The vertical arm of a take-out robot is driven by a toothed belt stretched along its front. At the top, the belt's clamp needs an anchor from which it can be tightened.

Datum: the arm's centre at its top end; x across, y toward the back.
- Arm: aluminium extrusion 40 mm in x, 32 mm in y, with four M5 threads in its end at x = ±14.5, y = ±10.5, 16 mm deep.
- Belt clamp: hangs in front of the arm, its end 7 mm below the arm's top, with two M5 threads facing up at x = ±7, y = -21.
- Belt pull: up to 900 N downward, preload included, rising and falling with each stroke.
- It rides on the arm, so it should be light.
- Tightening must be possible from above with a hex key.
- Yearly need: 300.

Everything here points one way: four threads in the arm's end, two in the clamp, all upright. A flat plate on top of the arm, reaching forward over the clamp, takes them all. Two M5 screws through its front edge pull the clamp up, and turning them tensions the belt within the 7 mm gap.

The clamp's two screws pull down 5 mm in front of the arm's face, which presses the plate onto the arm, and the four end screws only stop it from tipping. At the arm's edge 900 N x 5 mm bends a 40 x 8 mm section to about 11 N/mm2. Eight millimetres is stiff enough that the plate does not give under the tension. The two clamp screws are held only by the belt's pull, which rises and falls, so they need a locking patch; plain screws would work loose and let the belt slacken.

It is 6061-T6, 40 x 45 mm, flush with the arm's sides and back, with 3 mm corners. All six holes are the same 5.5 mm and go straight through, so it is milled and drilled from one side, then anodised.

The model, in FreeCAD:

```python
"""Arm head, in the robot's coordinates: the arm's centre at its top end lies at x = -3, y = -356, z = 1567; z is up."""

import FreeCAD as App
import Part
from FreeCAD import Vector

CLEAR = {3: 3.4, 4: 4.5, 5: 5.5, 6: 6.6, 8: 9, 10: 11, 12: 14}
EG20 = dict(series="EG", block="CA", size=20, high=15.5, screw=5, sink=(9.5, 8.5), total=28, wide=42, long=69, holes=(32, 32), deep=7, kg_m=2.08, grams=240)
EG15 = dict(series="EG", block="CA", size=15, high=12.5, screw=4, sink=(7.5, 5.3), total=24, wide=34, long=57, holes=(26, 26), deep=6, kg_m=1.25, grams=150)
JACK_Z = -8
JACK_Y = 7
BELT_STANDOFF = 13
CROSS_X = (-165, -95)
SADDLE_X = (CROSS_X[1] + EG15["total"], CROSS_X[1] + EG15["total"] + 20)
ARM_W, ARM_D, ARM_Y, ARM_Z = 40, 32, -356, (307, 1567)
ARM_LEFT = SADDLE_X[1] + EG20["total"]
ARM_X, ARM_FRONT, ARM_BACK = ARM_LEFT + ARM_W / 2, ARM_Y - ARM_D / 2, ARM_Y + ARM_D / 2
ARM_PORTS = [(ARM_X + x, ARM_Y + y) for x in (-14.5, 14.5) for y in (-10.5, 10.5)]
LIFT_BELT_Y = ARM_FRONT - BELT_STANDOFF
LIFT_JACKS = [(ARM_X + x, LIFT_BELT_Y - JACK_Z) for x in (-JACK_Y, JACK_Y)]
ARM_HEAD_T = 8


def make_arm_head():
    plate = Part.makeBox(ARM_W, ARM_BACK - LIFT_BELT_Y, ARM_HEAD_T, Vector(ARM_LEFT, LIFT_BELT_Y, ARM_Z[1]))
    plate = plate.makeFillet(3, [e for e in plate.Edges if e.BoundBox.ZLength > ARM_HEAD_T / 2])
    holes = [Part.makeCylinder(CLEAR[5] / 2, ARM_HEAD_T, Vector(x, y, ARM_Z[1])) for x, y in ARM_PORTS + LIFT_JACKS]
    return plate.cut(holes)


result = make_arm_head()
Part.show(result)
```
